- Closes the motor end of a watertight track drive.
- Datum: the housing's mouth face and axis; depths count away from the housing.
- Housing: bore 53.6 behind a short lead-in, for a 49.5 × 2.5 O-ring; four 2.9 screw holes on a radius of 33, at 45 degrees to the axes.
- Gearbox base: a disc of 49.6, its face 5 inside the mouth. It must be held against a ledge.
- Motor: 28 diameter, axis at y -7.5, body to 42 and tags to 46.5.
- A cable socket, M12 × 1.5, points toward +y at a depth of 31; it needs a flat seat and 11 behind the wall's face.
- 39 kPa of chlorinated water outside.
- 10,000 a year.

The cover does three jobs: it houses the motor, seals the mouth and clamps the gearbox.

A spigot of 49.6 mm enters the bore by 4.8 mm. Four pointed ribs on its end, 0.5 mm high and in line with the screws, hold the gearbox as the cover closes. A plain spigot of 5 mm would not surely do so: spigot and flange would touch at the same moment, with no squeeze, and moulding tolerances may leave the base loose by about 0.2 mm. The ribs have 0.2 mm of room, so they crush by 0.3 mm as the flange closes; with 0.2 mm more room they still crush by 0.1 mm. Between spigot and bore lies a gap of 2.0 mm, which squeezes the 2.5 mm ring by a fifth.

The cup reaches 51.5 mm. Its inner radius, 22.2 mm near the motor's end, clears the off-centre motor by about 0.7 mm. Opposite, a flat 20.3 mm from the axis seats the socket, and its tail ends short of the motor.

Walls are 2.5 mm. At 39 kPa the end sees about 0.75 × 0.039 × 22² / 2.5² = 2.3 MPa. Four lugs on a 2.5 mm flange take the screws.

It is moulded in PC-ABS. The cup tapers by 0.7 degrees, and a slide forms the socket's 12.3 mm hole, which lies across the pull.

CAD program (FreeCAD, mm):

```python
"""Drive cover. The housing's mouth face is at z = -17, and depth runs toward -z."""

import FreeCAD as App
import Part
from FreeCAD import Vector
from math import atan2, cos, hypot, pi, radians, sin, tan

WALL, DRAFT = 2.5, 0.7
ROOT = 1.2  # the radius in an inside corner between two walls
CLEAR = {2.9: 3.3, 3: 3.4, 3.5: 3.9, 4.2: 4.6}
GLAND_HOLE = 12.3
DRIVE_R = 27.5
DRIVE_MOUTH = -17
DRIVE_END = -68.5
DRIVE_LUGS = 33
DRIVE_FLAT = 20.3
DRIVE_GLAND_Z = -48
BASE_Z = -12
ORIGIN, UP = Vector(0, 0, 0), Vector(0, 0, 1)


def polar(radius, angle, z=0):
    return Vector(radius * cos(radians(angle)), radius * sin(radians(angle)), z)


def rect(x0, x1, y0, y1, z):
    return Part.makePolygon([Vector(x0, y0, z), Vector(x1, y0, z), Vector(x1, y1, z), Vector(x0, y1, z), Vector(x0, y0, z)])


def edges_at(shape, z, radius):
    """The edges whose ends lie at z, within the radius about the axis."""
    return [e for e in shape.Edges if all(abs(v.Z - z) < 1e-3 and hypot(v.X, v.Y) < radius for v in e.Vertexes)]


LUGS = [polar(DRIVE_LUGS, 45 + 90 * k, DRIVE_MOUTH - WALL) for k in range(4)]
BASE_R = 24.8
MOUTH_R = 29.4
SPIGOT_END, RIB_TIP = BASE_Z - 0.2, BASE_Z + 0.3  # the ribs on the spigot's end crush against the gearbox base


def cup(wall, end, edge):
    """A drafted round with one flat, on +y, from the mouth to the end; edge rounds the far end."""
    radius, flat = BASE_R + 0.4 - wall, DRIVE_FLAT - wall
    height = DRIVE_MOUTH - end
    inset = height * tan(radians(DRAFT))
    solid = Part.makeCone(radius - inset, radius, height, Vector(0, 0, end)).rotated(ORIGIN, UP, 90)
    x, y = -2 * radius, 2 * radius
    beyond = Part.Face(Part.makePolygon([
        Vector(x, flat, DRIVE_MOUTH), Vector(x, y, DRIVE_MOUTH), Vector(x, y, end),
        Vector(x, flat - inset, end), Vector(x, flat, DRIVE_MOUTH)])).extrude(Vector(4 * radius, 0, 0))
    solid = solid.cut(beyond).Solids[0]
    return solid.makeFillet(edge, edges_at(solid, end, 2 * radius))


bore = BASE_R + 0.4 - WALL

# flange and its lugs
flange = Part.makeCylinder(MOUTH_R, WALL, Vector(0, 0, DRIVE_MOUTH - WALL)).rotated(ORIGIN, UP, 45)
z = DRIVE_MOUTH - WALL
a, b = Vector(DRIVE_R, -3.3, z), Vector(DRIVE_LUGS, -3.3, z)
c, d = Vector(DRIVE_LUGS, 3.3, z), Vector(DRIVE_R, 3.3, z)
lug = Part.Face(Part.Wire([
    Part.LineSegment(a, b).toShape(),
    Part.Arc(b, Vector(DRIVE_LUGS + 3.3, 0, z), c).toShape(),
    Part.LineSegment(c, d).toShape(),
    Part.LineSegment(d, a).toShape(),
])).extrude(Vector(0, 0, WALL))
lugs = [lug.rotated(ORIGIN, UP, 45 + 90 * k) for k in range(4)]

# spigot, with a rounded root
corner = Vector(BASE_R, 0, DRIVE_MOUTH)
lean = atan2(0.05, BASE_Z - 0.8 - DRIVE_MOUTH)
reach = ROOT / tan((pi / 2 + lean) / 2)
centre = corner + Vector(reach, 0, ROOT)
root_start = corner + Vector(reach, 0, 0)
root_mid = centre + (corner - centre).normalize() * ROOT
root_end = corner + Vector(-reach * sin(lean), 0, reach * cos(lean))
outline = Part.makePolygon([
    root_end,
    Vector(BASE_R - 0.05, 0, BASE_Z - 0.8),
    Vector(BASE_R - 0.4, 0, SPIGOT_END),
    Vector(bore + 0.1, 0, SPIGOT_END),
    Vector(bore, 0, DRIVE_MOUTH),
    Vector(bore, 0, DRIVE_MOUTH - 1),
    Vector(BASE_R + 2, 0, DRIVE_MOUTH - 1),
    Vector(BASE_R + 2, 0, DRIVE_MOUTH),
    root_start,
])
profile = Part.Wire(outline.Edges + [Part.Arc(root_start, root_mid, root_end).toShape()])
spigot = Part.Face(profile).revolve(ORIGIN, UP, 360)

# crush ribs
inset = (RIB_TIP - SPIGOT_END) * tan(radians(35))
rib = Part.makeLoft([
    rect(bore + 0.2, BASE_R - 0.5, -0.4, 0.4, SPIGOT_END),
    rect(bore + 0.2 + inset, BASE_R - 0.5 - inset, -0.4 + inset, 0.4 - inset, RIB_TIP),
], True, True)
ribs = [rib.rotated(ORIGIN, UP, 45 + 90 * k) for k in range(4)]

cover = flange.multiFuse(lugs + [spigot] + ribs + [cup(0, DRIVE_END, 3)]).removeSplitter()
cover = cover.makeFillet(ROOT, edges_at(cover, DRIVE_MOUTH - WALL, BASE_R + 1))

# cavity, gland hole and screw holes
cover = cover.cut(cup(WALL, DRIVE_END + WALL, ROOT))
cover = cover.cut(Part.makeCylinder(GLAND_HOLE / 2, 5, Vector(0, DRIVE_FLAT - 4, DRIVE_GLAND_Z), Vector(0, 1, 0)))
for place in LUGS:
    cover = cover.cut(Part.makeCylinder(CLEAR[2.9] / 2, WALL, place))

result = cover
Part.show(result)
```
